In a robot joint, a motor shaft drives the cam of a reducer. Something must hold that cam against the shaft's shoulder. The datum is the cam's outer face, on the shaft's axis.

- The shaft is 19 mm in diameter and ends 1 mm below the datum. Its end has an M5 thread, 13 mm deep.
- The cam's bore is 19 mm. Its keyway reaches 12.1 mm from the axis, and a loose 6 mm key lies in it.
- One M5 socket screw, with an 8.5 mm head, is tightened to 1.5 N m, about 1.5 kN.
- The cam pushes along the axis with an estimated 200 N at most, either way.
- It turns at up to 4,000 rpm, in grease.
- Free space beyond the datum: 60 mm in diameter, 15 mm deep.
- Yearly need: 1,200.

A washer under the M5 screw does the job if it bears on the cam and not on the shaft. The shaft ends 1 mm short, so a flat face clamps the cam properly.

The keyway sets the diameter. It reaches 12.1 mm from the axis, and a 26 mm washer covers it by 0.9 mm, or 0.5 mm at its corners, so the key cannot work its way out into the reducer. The hole is 5.5 mm, to clear the screw.

Thickness follows from bending between the screw head and the edge of the 19 mm bore. The moment across a diameter is about 1,500 / π x 6 = 2,900 N mm. At 2.5 mm thick the section is (26 - 5.5) x 2.5² / 6 = 21 mm³, which gives about 135 MPa. C45 carries that with more than twice in hand.

I turn it from bar: it comes out round and balanced for 4,000 rpm. The outer edge away from the cam has a 0.5 mm chamfer.

The part in FreeCAD (millimetres):

```python
"""J1 retainer. Holds a wave generator against the shoulder of the motor's shaft."""

import FreeCAD as App
import Part
from FreeCAD import Vector

CLEARANCE = {3: 3.4, 4: 4.5, 5: 5.5, 6: 6.6, 8: 9}
LEAD_IN = 0.5
SHAFT = 19
END_SCREW = 5
RETAINER_T = 2.5

bore_r = CLEARANCE[END_SCREW] / 2
outer_r = (SHAFT + 7) / 2

half = Part.Face(Part.makePolygon([
    Vector(bore_r, 0, 0),
    Vector(outer_r, 0, 0),
    Vector(outer_r, 0, RETAINER_T - LEAD_IN),
    Vector(outer_r - LEAD_IN, 0, RETAINER_T),
    Vector(bore_r, 0, RETAINER_T),
    Vector(bore_r, 0, 0),
]))
washer = half.revolve(Vector(0, 0, 0), Vector(0, 0, 1), 360)

result = washer
Part.show(result)
```
